Background: a hired-out reception robot has a 7 inch touchscreen for a face. This part frames the screen and holds it in from the front. Fingers swipe across its inner edge all day.

Datum: the centre of the recess, on the face's front surface; y up, depth to the rear.

1. The recess in the face is 182.6 x 106.6 at its floor, corners R6.3, and the floor is 10 deep. The frame must not stand proud of the face.
2. The display module is 165 x 100 x 5.5, centred. Its picture, 154 x 86, sits 2 higher and must stay fully visible.
3. Foam of 1 mm goes before the module's rim and 2 mm behind it, each to be squeezed by a quarter to a half.
4. M3 screws come through the recess floor from behind at x ±87, y ±40 and reach 6 mm into the frame.
5. Need: 1,000 a year, for indoor use.

The recess and the module leave only 2.7 mm for the upper and lower rails, over a length of 165. Together with constant rubbing, that decides for metal: aluminium 6061-T6, milled from plate and anodised black. The screws bite straight into tapped holes in the 8.2 mm side rails, 7 mm of thread for 6 of screw.

The frame is 182 x 106 x 9, so it lies 1 mm below the face. A front lip of 1.5 leaves 7.5 mm of pocket depth. The module takes 5.5, and the remaining 2 mm squeeze 3 mm of foam by a third.

The window is 158 x 92 and sits 1 mm high. It clears the picture by 2 mm at the sides and top and by 4 below, and still covers at least 3 mm of the module's edge.

The pocket has 0.3 mm of play a side. A cutter can't leave sharp inner corners, so round reliefs of 4.5 mm make room for the module's. The window's edge is bevelled 0.5 for the fingers, the outer edge 1.

The model, in CadQuery:

```python
"""Screen frame. The origin is the centre of its front, 1 mm behind the brief's datum; y up, z to the rear."""

import cadquery as cq

FRAME = (182, 106)
FRAME_R = 6
FRAME_T = 9
FRAME_LIP = 1.5
FRAME_EDGE = 1
WINDOW, WINDOW_UP, WINDOW_R, WINDOW_EDGE = (158, 92), 1, 1.8, 0.5
DISPLAY = (165, 100)
DISPLAY_PLAY = 0.3
POCKET_R, RELIEF_D, RELIEF_IN = 2.5, 4.5, 1.2
FRAME_SCREWS, FRAME_THREAD, FRAME_DRILLED = (174, 80), 7, 7.8


def corners(size, about=(0, 0)):
    return [(about[0] + i * size[0] / 2, about[1] + j * size[1] / 2) for i in (-1, 1) for j in (-1, 1)]


def grown(size, by):
    return size[0] + 2 * by, size[1] + 2 * by


def rounded_block(size, r, z=0):
    return cq.Workplane("XY", origin=(0, 0, z)).rect(*size).extrude(FRAME_T).edges("|Z").fillet(r)


POCKET = grown(DISPLAY, DISPLAY_PLAY)
RELIEFS = corners(grown(POCKET, -RELIEF_IN))


def make_screen_frame():
    frame = rounded_block(FRAME, FRAME_R).faces("<Z").edges().chamfer(FRAME_EDGE)

    frame = frame.cut(rounded_block(WINDOW, WINDOW_R).translate((0, WINDOW_UP, 0)))
    x, y = WINDOW[0] / 2 + 1, WINDOW[1] / 2 + 1
    window_edges = cq.selectors.BoxSelector((-x, WINDOW_UP - y, -1), (x, WINDOW_UP + y, 1))
    frame = frame.faces("<Z").edges(window_edges).chamfer(WINDOW_EDGE)  # fingers swipe over this edge

    # pocket for a 7 inch module, 165 x 100
    reliefs = (
        cq.Workplane("XY", origin=(0, 0, FRAME_LIP))
        .pushPoints(RELIEFS)
        .circle(RELIEF_D / 2)
        .extrude(FRAME_T)
    )
    frame = frame.cut(rounded_block(POCKET, POCKET_R, FRAME_LIP).union(reliefs))

    return (
        frame.faces(">Z")
        .workplane(origin=(0, 0, FRAME_T))
        .pushPoints(corners(FRAME_SCREWS))
        .cboreHole(2.5, 3, FRAME_THREAD, FRAME_DRILLED)
    )


result = make_screen_frame()
```
